A slide's motor drives its ball screw through a loose disc that forgives misaligned shafts. This part joins the screw to that disc. Measure z from its outer end, along the shaft.

The screw's end is plain, 8 mm across, and reaches z = 10. The disc is acetal, 17.2 across and 5 thick, from z = 10 to 15, with an 8.8 mm bore. Across its near face runs a slot 3 wide and 2.3 deep. It must be free to shift 0.4 mm sideways and 0.2 mm toward this part, and must not fall out. The motor's half starts at z = 13 and must never touch.

Torque is 1.1 N m with the motor stalled, at up to 1,200 rpm when running. Lost motion in the slot should stay under 0.06 mm. It must come off with a hex key from the side, and leave the shaft unmarked. Keep the body within 25 mm across. Dry indoor air; 1,000 a year.

Gripping a plain shaft without marking it means a clamp: an 8.01 mm bore, a 1 mm slit down one side and an M3 screw across it, 6.5 mm off the axis. At about 2 kN it holds about 2,000 N x 0.15 x 8 mm = 2.4 N m, twice the stalled torque.

The body is 20 mm across and 12 mm long, which leaves 1 mm to the other half. It is turned from 6061-T6 bar, and the tenon, screw hole and slit are milled.

The end toward the disc has a pocket 18 mm across and 2.2 mm deep. That gives the disc its 0.4 mm sideways and 0.2 mm endways, and the rim keeps it in. In the pocket stands a tenon 2.96 mm wide, a 0.04 mm sliding fit in the slot. It is 14.8 mm long, clear of the rim, and set at 45° to the slit, so that the slit doesn't cut it. The bore splits it into two lugs.

CAD program (CadQuery, mm):

```python
"""Coupling. The hub on the ball screw. The two hubs are of opposite hands, so that their clamp screws stand side by side."""

import cadquery as cq

EDGE_BREAK = 0.5
LEAD_IN = 0.3
CLEARANCE = {3: 3.4, 4: 4.5, 5: 5.5}
DRIVE_D = 8
COUPLING_D, COUPLING_L = 20, 25
COUPLING_BORE = DRIVE_D + 0.01  # H7
SLIT = 1
CLAMP_SCREW = 3
CLAMP_OFFSET, CLAMP_PITCH = 6.5, 13
CLAMP_SINK_D, CLAMP_SEAT = 6, 3
COUPLING_GAP = 1  # between the hubs, set with a feeler gauge
COUPLING_HUB_L = (COUPLING_L - COUPLING_GAP) / 2
DISC_D, DISC_T = 17.2, 5
DISC_SLOT_W = 3
DISC_SHIFT, DISC_FLOAT = 0.4, 0.2  # its room in each hub, for the shafts' offset and for their tilt and growth
RIM_BORE, RIM_DEPTH = DISC_D + 2 * DISC_SHIFT, (DISC_T - COUPLING_GAP) / 2 + DISC_FLOAT
TENON_L, TENON_ANGLE = 14.8, 45  # it stands clear of the rim and of the slit
TENON_PLAY = 0.04  # a sliding fit, held between 0.02 and 0.06
TENON_W = DISC_SLOT_W - TENON_PLAY
CLAMP_Z = (COUPLING_L - CLAMP_PITCH) / 2


def clamp_place(x, side):
    """A place on a hub's clamp screw axis; the head lies toward -x."""
    return cq.Workplane("YZ", origin=(x, side * CLAMP_OFFSET, CLAMP_Z))


side = -1

hub = (
    cq.Workplane("XY")
    .circle(COUPLING_D / 2)
    .extrude(COUPLING_HUB_L)
    .faces("<Z")
    .edges()
    .chamfer(EDGE_BREAK)
    .faces(">Z")
    .workplane()
    .hole(RIM_BORE, RIM_DEPTH)
)

tenon = (
    cq.Workplane("XY")
    .circle(TENON_L / 2)
    .extrude(RIM_DEPTH)
    .intersect(
        cq.Workplane("XY")
        .box(RIM_BORE, TENON_W, RIM_DEPTH, centered=(True, True, False))
        .rotate((0, 0, 0), (0, 0, 1), TENON_ANGLE)
    )
    .faces(">Z")
    .edges()
    .chamfer(LEAD_IN)
    .translate((0, 0, COUPLING_HUB_L - RIM_DEPTH))
)

hub = (
    hub.union(tenon)
    .faces("<Z")
    .workplane()
    .hole(COUPLING_BORE)
    .faces("<Z")
    .edges(cq.selectors.RadiusNthSelector(0))
    .chamfer(LEAD_IN)
)

for d, depth in (
    (CLAMP_SINK_D, COUPLING_D / 2 - CLAMP_SEAT),
    (CLEARANCE[CLAMP_SCREW], COUPLING_D / 2),
    (CLAMP_SCREW, COUPLING_D),
):
    hub = hub.cut(clamp_place(-COUPLING_D / 2, side).circle(d / 2).extrude(depth))

slit = (
    cq.Workplane("XY")
    .box(SLIT, COUPLING_D, COUPLING_HUB_L, centered=(True, True, False))
    .translate((0, side * COUPLING_D / 2, 0))
)

result = hub.cut(slit)
```
